This duct shares a fan's air between the magnetron and the inverter of a microwave oven. Depths run from the oven's front face, heights from the bench, and "out" is away from the cavity's flat right wall.

- Fan: a round ring, 102.4 outside, centred 53.9 out at height 130, reaches forward from a flat wall at depth 395 to depth 357 and blows forward.
- Magnetron: its fins face the fan at depth 272, from 16 to 96 out, heights 137 to 187. It needs most of the air, which passes its 44 mm anode through six gaps, each 5.8 high and 76 wide.
- Inverter: on the oven's base, in front of depth 322; its heat sink reaches height 92, at depths 96 to 176.
- Fixing: two M4 studs on the cavity wall at depths 318 and 376, heights 98 and 66, each with a flange 9 across and 1 thick against the wall.
- Case: 111 out.
- Must come off sideways to service the magnetron.
- Mains and 4 kV nearby; warm air; 200,000 a year.

The cavity's wall can serve as one side of the duct, so the part is an open tray laid against it. It needs only two nuts and pulls straight off for service. It is moulded in flame-retardant PP with 2 mm walls, because live parts are close.

The rear end slips over the fan's ring. From there the duct forks. The upper branch ends 1 mm before the magnetron, in a window of 77 × 39 mm that matches the fins and has a rim to keep the air from spilling past them. The lower branch has an open mouth some 6 mm high, which blows forward along the inverter.

The window's opening is about 3000 mm², but the magnetron's fins throttle the upper branch: beside the anode they leave only 6 × 5.8 × (76 − 44) ≈ 1100 mm². A lower mouth 17 mm high, or 1760 mm², would look small beside the window and still take too much. Air also spills through the gap round the window. Without the rim, the end wall, which leans back with its draft, would stand about 4 mm from the fins and spill through some 2 × (77 + 39) × 4 ≈ 930 mm². The inverter would then get 1760 of 3790 mm², or 46%, and the magnetron only 29%, though it needs most. The lower branch's bottom wall therefore lies at height 69, which keeps the mouth to about 600 mm². The window's rim is upright and stands forward to depth 273, which leaves an even gap of 1 mm and about 230 mm². By these areas the magnetron gets 1100 of 1930 mm², or 57%. The split and the temperatures of magnetron and inverter must be measured on a sample.

The duct stands 107.5 mm out, which leaves over 3 mm to the case. The side walls have 1° of draft. The magnetron's window and its rim lie across the mould's pull, and that is worth one slide.

The model, in CadQuery:

```python
"""Fan duct. x is the depth, y the height and z the way out from the cavity's wall; only FAN_AT starts with the distance from the oven's middle, then gives depth and height."""

import math

import cadquery as cq

GUIDE_Y = 235
FAN_AT = (219.5, 397, 130)
FAN_DUCT_D, FAN_DUCT_STUDS, FAN_DUCT_END = 107.5, [(318, 98), (376, 66)], GUIDE_Y + 40
BLAST = (FAN_DUCT_END - 3, FAN_DUCT_END + 4, 140, 179, 18, 95)  # the duct's window behind the magnetron's fins
BLAST_RIM = (FAN_DUCT_END - 2, FAN_DUCT_END + 4, 138, 181, 16, 97)  # upright, so that it stands 1 mm from the fins all round


def rib(x0, x1, y0, y1, root, tip, draft):
    """A drafted block from its root to its tip along z."""
    width, depth = abs(x1 - x0), abs(y1 - y0)
    inset = abs(tip - root) * math.tan(math.radians(draft))
    return (
        cq.Workplane("XY", origin=((x0 + x1) / 2, (y0 + y1) / 2, root))
        .rect(width, depth)
        .workplane(offset=tip - root)
        .rect(width - 2 * inset, depth - 2 * inset)
        .loft(ruled=True)
    )


def stud_ear():
    return (
        cq.Workplane("XY")
        .box(20, 20, 3, centered=(True, True, False))
        .faces("<Z")
        .workplane()
        .cboreHole(4.5, 9.5, 1.1)
    )


def fan_duct_form(inset):
    """The duct forks in front of the fan: the upper branch ends at the magnetron, the lower blows along the inverter."""
    outline = (
        cq.Workplane("XY")
        .polyline([
            (400, 75), (400, 185.5), (350, 185.5), (325, 183), (FAN_DUCT_END, 183), (FAN_DUCT_END, 136),
            (336, 99), (336, 93), (292, 78), (292, 69), (338, 69), (355, 75),  # the low mouth leaves the magnetron most of the air
        ])
        .close()
    )
    if inset:
        outline = outline.offset2D(-inset, "intersection")
    return outline.extrude(FAN_DUCT_D - inset, taper=1)


duct = fan_duct_form(0)  # the cavity's wall is its fourth side
duct = duct.union(rib(*BLAST_RIM, draft=0))
for x, y in FAN_DUCT_STUDS:
    duct = duct.union(stud_ear().translate((x, y, 0)))

result = (
    duct.cut(fan_duct_form(2))
    .cut(rib(FAN_AT[1] - 2.5, 410, 40, 200, FAN_DUCT_D + 1, -1, draft=0.1))
    .cut(rib(280, 300, 40, 90, FAN_DUCT_D + 1, -1, draft=0.1))
    .cut(rib(*BLAST, draft=0))
)
```
